A 10 kg payload hangs under a drone on two crosswise rails inside the belly. This is the front one, at x 790 from the nose. Datum: centreline and ground, in mm.

- Two M5 screws enter vertically from below at y ±40, through a 2 mm skin.
- The rail is bonded to the skin, whose inner face is at z 273.5 in the middle and curves up to about z 324 at y ±120.
- A fuel tub rests above it on a foam pad 80 wide and 3 mm thick: flat underside at z 298 to y ±56, then sloping up to z 335 at y ±113. Three saddles farther aft hold it sideways. No screw may ever reach it.
- A seam strip 30 wide and 0.5 thick runs along the keel, and water must drain past.
- Load: the rail's half of the payload at 3.8 g, 190 N down.

Threads that are used at every payload change need metal, and the rail is a flat profile between two known curves. So it is laser-cut from 10 mm 6061 plate, then drilled and tapped from the lower edge.

The lower edge follows the skin 0.1 mm away for epoxy. Less the keel notch, it offers over 1,900 mm² of bond, so 190 N is only 0.1 MPa. The upper edge cradles the tub and leaves 3 mm for the foam; its arms rise to z 320. The foam ends short of their slopes, so they would stop a sliding tub only after 5.5 mm; it is the saddles that hold it sideways.

The holes are blind: 11.2 mm deep at full width, with 9 mm of thread. Nearly 4 mm of metal remains above the drill's point, so a long screw bottoms before it gets near the tub. A notch 48 mm wide and 4 mm high clears the seam strip and lets water through.

CAD program (OpenSCAD, mm):

```openscad
// Front payload rail. Bonded across the belly, it cradles the tub and is tapped for two of the payload's bolts.
//
// Drawn flat as seen from behind: x runs across from the centreline, y up from the ground, and z aft from the middle of the plate.

$fn = 96;
eps = 0.01;

BOND = 0.1;
SEAM = 0.09;  // each half shell stops this short of its parting
DRAFT_ANGLE = 2;
DRAFT = tan(DRAFT_ANGLE);
// station, top, half width, chine, belly
POD_ROWS = [
    [0, 366, 4, 363, 360], [15, 399, 36, 364, 346], [60, 455, 79, 366, 316], [140, 508, 121, 372, 291],
    [260, 548, 157, 387, 277], [400, 558, 175, 406, 271], [560, 544, 180, 430, 270], [720, 530, 184, 457, 271],
    [850, 526, 200, 463, 272], [1050, 527, 198, 458, 273], [1250, 519, 163, 443, 281], [1440, 500, 118, 418, 325],
];
POD_BELLY = [0.62, 0.5, 0.3];  // fullness across, fullness upward, lean at the chine
POD_STEPS = 128;
POD_WALL = 2;
LIMBER = [48, 4];
TUB_TOP = 432;
TUB_CORNER = 20;
TUB_SECTION = [[56, 298], [113, 335], [149, 392]];
TUB_FLARE = 17;
RAIL_X = 790;
RAIL_Y = 40;
RAIL_THICK = 10;
RAIL_TOP = 320;
RAIL_PAD = 3;
RAIL_HOLE = 12.5;  // blind, so that no bolt reaches the tub
RAIL_THREAD = 9;

function unit(v) = v / norm(v);
function slope(rows, j, i) = (rows[j + 1][i] - rows[j][i]) / (sqrt(rows[j + 1][0]) - sqrt(rows[j][0]));
function blend(u, v) = u * v > 0 ? 2 * u * v / (u + v) : 0;

// The row at x, on curves that pass through the given rows and never overshoot them.
function between(rows, x) =
    let (
        last = len(rows) - 2,
        k = max([for (j = [0:last]) if (j == 0 || rows[j][0] <= x) j]),
        start = sqrt(rows[k][0]),
        h = sqrt(rows[k + 1][0]) - start,
        t = (sqrt(x) - start) / h
    )
    [for (i = [1:len(rows[0]) - 1])
        let (
            q = slope(rows, k, i),
            a = blend(slope(rows, max(k - 1, 0), i), q),
            b = blend(q, slope(rows, min(k + 1, last), i))
        )
        (1 + 2 * t) * pow(1 - t, 2) * rows[k][i] + t * pow(1 - t, 2) * h * a
            + t * t * (3 - 2 * t) * rows[k + 1][i] + t * t * (t - 1) * h * b];

function bezier(poles, t) =
    [pow(1 - t, 3), 3 * t * pow(1 - t, 2), 3 * t * t * (1 - t), pow(t, 3)] * poles;

// A point of the fuselage's belly, from the middle (t 0) to the chine (1): station, across, up.
function pod_curve(x, t) =
    let (
        row = between(POD_ROWS, x),
        wide = row[1],
        chine = row[2],
        z = row[3],
        across = POD_BELLY[0],
        up = POD_BELLY[1],
        lean = POD_BELLY[2]
    )
    bezier([
        [x, 0, z],
        [x, across * wide, z + across * wide * DRAFT],
        [x, wide - lean * up * abs(z - chine), chine + up * (z - chine)],
        [x, wide, chine],
    ], t);

// The step, in the plane across x, that leads depth under the belly; half: room for a square-edged plate twice that thick.
function inward(x, t, depth, half = 0) =
    let (
        normal = unit(cross(pod_curve(x + 0.05, t) - pod_curve(x - 0.05, t),
                            pod_curve(x, t + 1e-4) - pod_curve(x, t - 1e-4))),
        across = [0, normal[1], normal[2]]
    )
    unit(across) * (depth + half * abs(normal[0])) / norm(across);

// Where a payload bolt enters the right shell.
function rail_bolt(x) =
    round(10 * lookup(RAIL_Y, [for (k = [0:POD_STEPS])
        let (p = pod_curve(x, k / POD_STEPS)) [p[1] + SEAM, p[2]]])) / 10;

// The room above the belly's skin, up to the chine.
module frame_face(x, thick, gap = BOND) {
    belly = [for (k = [0:POD_STEPS])
        let (
            t = k / POD_STEPS,
            p = pod_curve(x, t) + inward(x, t, POD_WALL + gap, thick / 2)
        )
        [p[1] + SEAM, p[2]]];
    polygon(concat(belly, [for (k = [POD_STEPS:-1:0]) [-belly[k][0], belly[k][1]]]));
}

// The notch over the keel strip, in a frame at x.
module limber(x) {
    translate([0, pod_curve(x, 0)[2] + inward(x, 0, POD_WALL)[2]])
        square([LIMBER[0], 2 * LIMBER[1]], center = true);
}

// The tub's section, run on above its rim and grown by pad.
module tank_face(pad = 0, top = TUB_TOP + 3 * TUB_CORNER) {
    end = TUB_SECTION[len(TUB_SECTION) - 1];
    side = concat(TUB_SECTION, [[end[0] + (top - end[1]) * tan(TUB_FLARE), top]]);
    corner = TUB_CORNER + 6;
    offset(r = corner + pad)
        offset(delta = -corner)
            polygon(concat(side, [for (i = [len(side) - 1:-1:0]) [-side[i][0], side[i][1]]]));
}

// Between the belly and the tub, flat as seen from behind.
module rail_face(x) {
    difference() {
        frame_face(x, RAIL_THICK);
        tank_face(RAIL_PAD);
        limber(x);
        translate([-250, RAIL_TOP])
            square([500, 300]);
    }
}

// Where the payload's bolts enter the rail's lower edge.
module rail_holes(x) {
    for (way = [-1, 1])
        translate([way * RAIL_Y, rail_bolt(x) + POD_WALL + BOND, 0])
            rotate([90, 0, 0]) {
                cylinder(d = 5, h = 2 * RAIL_THREAD, center = true);
                cylinder(d = 4.2, h = 2 * (RAIL_HOLE - 1.3), center = true);
            }
}

difference() {
    linear_extrude(height = RAIL_THICK, center = true)
        rail_face(RAIL_X);
    rail_holes(RAIL_X);
}
```
